- Holds a replaceable digging tooth at the end of a grapple tine.
- Datum: the axis of the tooth's pocket, where it meets the face that the tooth butts on; z points up, away from the tip, and x outward.
- Tooth: pocket 44.6 x 34.6 mm (x by y) at its mouth and 18.6 x 28.6 at its end, about 73 deep. It is parallel for the first 10 mm and about the last 17. The tooth's collar is 73 x 60 mm.
- A 12 mm spring pin crosses along y, 20 mm below the datum.
- Shell: convex face of radius 300 mm, centred at x -331, z -47; its end is 54 mm wide.
- Rib: 15 mm thick, on the mid-plane, ending at x 22, z 50; from there its lower edge runs straight to the shell at x -39, z 22.
- Load: 16.6 kN at z -126; take it square across the tooth, either way.
- Two 8 mm plates reach its upper edges, one from each side, and brace it.
- Joined permanently to shell, rib and braces; outdoors, in abrasive rubble.
- 1,200 a year.

A tapered nose, a curved back and a cross hole in one strong piece suit an investment casting at 1,200 a year. I choose 42CrMo4, quenched and tempered; it needs preheat when it is welded to the shell and rib.

The nose is 72 mm long and 0.3 mm smaller all round than the pocket. Its parallel flats, 10 mm at the root and 16 at the end, take the prying as a couple, so the spring pin only keeps the tooth on. The section at the pin hole, about 38 x 33 mm, sees at most 16.6 kN x 106 mm = 1.76 kN m, or about 235 MPa.

The body is 54 mm wide to match the shell's end. Its back follows the 300 mm radius, so the weld gap stays even. The butting face is 66.5 mm deep and lies within the tooth's collar, which shields it. A 1 mm fillet rounds the root of the nose.

CAD program (CadQuery, mm):

```python
"""Adaptor."""

from math import cos, radians, sin, sqrt
import cadquery as cq

PIVOT = cq.Vector(212, 637)  # tine pivot: radius, height
NOSE_R = 60
BELLY_SLOPE = 12
SHELL_RUN = 307
SHELL_R = 300
RIB_FOOT = cq.Vector(586, -477)
TOOTH_AT, TOOTH_LEAN, TOOTH_LENGTH = 545, 25, 136
TOOTH_TIP_R = 3
NOSE_ROOT = (44, 34)
NOSE_END = (18, 28)
NOSE_LENGTH = 72
NOSE_FLATS = (10, 16)  # parallel at root and end: they take the prying, and the pin only keeps the tooth on
TOOTH_PIN_D = 12
TOOTH_PIN_AT = 20
ADAPTOR_W, ADAPTOR_HEEL, CAST_R = 54, 32, 1


def way(angle):
    return cq.Vector(cos(radians(angle)), sin(radians(angle)))


def turned(v, angle):
    c, s = cos(radians(angle)), sin(radians(angle))
    return cq.Vector(v.x * c - v.y * s, v.x * s + v.y * c)


def on_circle(centre, radius, point, along):
    """Where the line from a point first meets a circle."""
    near = (centre - point).dot(along)
    half = sqrt(radius**2 - (centre - point).Length ** 2 + near**2)
    return point + along * (near - half if near > half else near + half)


ORIGIN = cq.Vector(0, 0)
BELLY, BELLY_UP = way(-BELLY_SLOPE), way(90 - BELLY_SLOPE)
ROLL_START = BELLY * SHELL_RUN - BELLY_UP * NOSE_R
SHELL_CENTRE = ROLL_START - BELLY_UP * SHELL_R
SHELL_FOOT = on_circle(SHELL_CENTRE, SHELL_R, RIB_FOOT, way(180))
TOOTH_BASE = cq.Vector(TOOTH_AT, (TOOTH_LENGTH - TOOTH_TIP_R) * cos(radians(TOOTH_LEAN)) + TOOTH_TIP_R - PIVOT.y)


def tooth_nose(play=0):
    """The wedge that the tooth sits on: it runs from z = 0 down."""
    root, end = NOSE_FLATS
    sections = [
        cq.Sketch().rect(deep + 2 * play, wide + 2 * play).vertices().fillet(4).reset().moved(cq.Location((0, 0, z)))
        for (deep, wide), z in ((NOSE_ROOT, 0), (NOSE_ROOT, -root), (NOSE_END, end - NOSE_LENGTH), (NOSE_END, -NOSE_LENGTH - 3 * play))
    ]
    return cq.Workplane("XY").placeSketch(*sections).loft(ruled=True).faces("<Z").edges().fillet(3)


centre, top_in, top_out = (turned(p - TOOTH_BASE, TOOTH_LEAN) for p in (SHELL_CENTRE, SHELL_FOOT, RIB_FOOT))
toe = on_circle(centre, SHELL_R, ORIGIN, way(180))
deep, wide = NOSE_ROOT

part = (
    cq.Workplane("XZ")
    .moveTo(top_in.x, top_in.y)
    .radiusArc((toe.x, toe.y), SHELL_R)
    .lineTo(ADAPTOR_HEEL, 0)
    .lineTo(top_out.x, top_out.y)
    .close()
    .extrude(ADAPTOR_W / 2, both=True)
    .union(tooth_nose())
)
part = part.edges(
    cq.selectors.BoxSelector((-deep / 2 - 1, -wide / 2 - 1, -0.1), (deep / 2 + 1, wide / 2 + 1, 0.1))
).fillet(CAST_R)

pin_hole = (
    cq.Workplane("XZ", origin=(0, 0, -TOOTH_PIN_AT))
    .circle(TOOTH_PIN_D / 2)
    .extrude(ADAPTOR_W / 2, both=True)
)

result = part.cut(pin_hole)
```
